Where the torch's hose leaves a plasma cutter it is bent and pulled all day, and this part must keep it from kinking there. The 9 mm hose ends in a live metal ferrule, 11 mm across and 15 mm long, which carries ignition pulses of about 9 kV and may not be touched. From the ferrule's front end, a hand grip's collar covers the first 17 mm; its bore is 16.8 mm, and it must turn freely round this part while the hose stands still. The part has to stay in place without tools, indoors among dust and warm metal. 4,000 a year.

It must bend, insulate and hold on by itself, so I mould it in EPDM rubber as one plain sleeve, over a straight pin.

The bore is 10 mm, so it stretches by 1 mm, or 10%, over the ferrule. In rubber of 4 MPa, with a friction of 0.5, it holds about 34 N, and still about 22 N if the bore comes out 0.3 mm too wide. A 10.7 mm bore would stretch by only 3%, which is too little for a hose that is pulled all day: it would hold about 9 N, and a moulding tolerance of 0.3 mm could take all of it. On the 9 mm hose the bore is loose, so the ferrule alone holds the boot. A boot that slides back bares the live ferrule 2 mm inside the collar's mouth. At 47 mm long it covers the ferrule and another 32 mm of hose, which spreads the bend beyond the rigid metal. Outside it tapers from 15.5 to 14 mm; the wall falls from 2.75 to 2 mm, so it gives more toward the free end.

Stretched on the ferrule, the 15.5 mm end grows by about 0.7 mm, to 16.2 mm, which leaves 0.3 mm all round inside the grip's collar, so the collar can turn. A 16 mm end would leave less than 0.1 mm. The overlap also gives a spark a long way round to the hand.

The part in OpenSCAD (millimetres):

```openscad
// Union boot. Stretched over the ferrule, it keeps the hose from kinking.

$fn = 96;

union_boot_d = 15.5;  // grows to about 16.2 on the ferrule
union_boot_tip_d = 14;
union_boot_l = 47;
ferrule_d = 11;

neck = ferrule_d / 2 - 0.5;  // its stretch holds the boot on the ferrule
eps = 0.01;

difference() {
    cylinder(h = union_boot_l, r1 = union_boot_d / 2, r2 = union_boot_tip_d / 2);
    translate([0, 0, -eps])
        cylinder(h = union_boot_l + 2 * eps, r = neck);
}
```
